Everything in a drone's exchangeable net module hangs from this part, which slides backwards into two rails. Datum: the middle between the rails; x forward.
- Rails: inner faces at y = ±118, grooves 4.3 mm high and 5.2 mm deep, from x = -90 to 90. The part must stop against their front ends.
- A 4 mm plunger pin comes in from each side at x = 26, to y = ±118.6.
- Launcher: M4 at (14, ±22) and (58, ±22).
- Tether release: M4 at (-28, -17) and (-28, 30). Two M3 screws at (-28, 52) and (-28, 92) hold a servo to the release alone. Their heads, 5.7 mm wide, stand 1.7 mm above its top face and are driven from above.
- Housing: M3 at (±80, ±111).
- A plug, its body 20 mm wide and 15 mm long, sits in the rear edge, with M3 screws at (-90, ±14.5). Its socket on the drone is 37.5 mm wide; the socket's front face stands at x = -100, level with the part.
- The tether can snatch down with 600 N at (-28, 0).
- Keep it light; 40 a year.

The snatch decides the material. Across some 240 mm between the grooves it bends the plate with 600 × 240 / 4 = 36 N m. If the 46 mm strip under the release carried all of it, 4 mm sheet would see about 290 MPa. 6061 would be at its yield there; 7075-T6 has about 500 MPa.

The grooves call for a flat 4 mm edge, so this is a laser-cut plate, drilled and tapped, with no bends. It is 246 mm wide and enters each groove by 5 mm. Its rear corners taper by 6 mm to find the grooves, and two ears at the front stop on the rails.

Notches 4.8 mm wide take the plunger pins with 0.4 mm of play on each side. A cut-out in the rear edge holds the plug. Holes of 7 mm let a driver and the M3 screw heads through to the release. Seven windows save weight where little load passes.

The rear edge has a recess 1 mm deep and 40 mm wide, centred on the plug, which keeps it off the socket's face. A straight edge at x = -100 would have no gap there, so a small error in length would stop the part on the socket and not on its ears; beyond 0.4 mm the plunger pins would miss their notches. The recess is 1.25 mm wider than the socket on each side.

The model, in CadQuery:

```python
"""Module plate."""

import cadquery as cq

WINDOW_R = 4
RAIL_L = 180
CARRIER_T = 4
CARRIER_REAR = -100
CARRIER_FRONT = 100
CARRIER_Y = 123
CARRIER_EAR = 130
CARRIER_WINDOWS = [(-84, -48, 26, 96), (-2, 34, 64, 108), (46, 84, 48, 96), (-74, -48, None, 16)]
LOCK_X = 26
LOCK_D = 4
LOCK_STROKE = 5
LOCK_PLAY = 0.4
HOUSING_SCREWS = [(x, s * 111) for x in (-80, 80) for s in (1, -1)]
GUN_X = 36
GUN_SCREW = 22
CLEVIS_X = -28
CLEVIS_SCREWS = (-17, 30)
SERVO, SERVO_Y, SERVO_SCREW = (36, 60, 22), 42, 20
LINK_W = 20
LINK_L = 16
LINK_SCREW = 14.5
LINK_RECESS = (1, 40)                         # depth and width; keeps the rear edge off the socket's face
CLEAR = {2.5: 2.9, 3: 3.4, 4: 4.5, 5: 5.5}    # clearance holes
SIDES = (1, -1)


def corners(x, y, cx=0, cy=0):
    return [(cx + sx * x, cy + sy * y) for sx in SIDES for sy in SIDES]


def both_halves(half):
    return half + [(x, -y) for x, y in reversed(half)]


def window_boxes(windows):
    """Centre and size of each window, on both sides."""
    return [((x0 + x1) / 2, cy, x1 - x0, h) for x0, x1, y0, y1 in windows
            for cy, h in ([(0, 2 * y1)] if y0 is None else [(s * (y0 + y1) / 2, y1 - y0) for s in SIDES])]


def rounded_block(x, y, length, width, radius):
    return cq.Workplane("XY").center(x, y).rect(length, width).extrude(CARRIER_T).edges("|Z").fillet(radius)


LINK_PLUG_POINTS = [(CARRIER_REAR + 10, s * LINK_SCREW) for s in SIDES]
GUN_POINTS = corners(GUN_SCREW, GUN_SCREW, GUN_X)
CLEVIS_POINTS = [(CLEVIS_X, y) for y in CLEVIS_SCREWS]
SERVO_POINTS = [(CLEVIS_X, SERVO_Y + SERVO[1] / 2 + s * SERVO_SCREW) for s in SIDES]
CARRIER_HOLES, CARRIER_TAPS = [(CLEAR[4], GUN_POINTS + CLEVIS_POINTS), (CLEAR[3], HOUSING_SCREWS), (7, SERVO_POINTS)], [(3, LINK_PLUG_POINTS)]


def carrier_blank():
    """Its ears stop on the rails' front ends; the plungers drop into its notches."""
    half = [(CARRIER_FRONT, CARRIER_EAR), (RAIL_L / 2, CARRIER_EAR), (RAIL_L / 2, CARRIER_Y), (CARRIER_REAR + 18, CARRIER_Y), (CARRIER_REAR, CARRIER_Y - 6)]
    blank = (
        cq.Workplane("XY")
        .polyline(both_halves(half)).close()
        .extrude(CARRIER_T)
        .edges("|Z")
        .filter(lambda e: not RAIL_L / 2 - 1 < e.Center().x < RAIL_L / 2 + 1)
        .fillet(3)
    )
    notches = (
        cq.Workplane("XY")
        .pushPoints([(LOCK_X, s * CARRIER_Y) for s in SIDES])
        .slot2D(2 * LOCK_STROKE + LOCK_D + 2 * LOCK_PLAY, LOCK_D + 2 * LOCK_PLAY, 90)
        .extrude(CARRIER_T)
    )
    return (
        blank.cut(notches)
        .cut(rounded_block(CARRIER_REAR, 0, 2 * LINK_L + 1, LINK_W + 1, 1))
        .cut(rounded_block(CARRIER_REAR, 0, 2 * LINK_RECESS[0], LINK_RECESS[1], 0.5))
    )


plate = carrier_blank()
for x, y, length, width in window_boxes(CARRIER_WINDOWS):
    plate = plate.cut(rounded_block(x, y, length, width, WINDOW_R))
for diameter, places in CARRIER_HOLES + CARRIER_TAPS:
    plate = plate.cut(cq.Workplane("XY").pushPoints(places).circle(diameter / 2).extrude(CARRIER_T))

result = plate
```
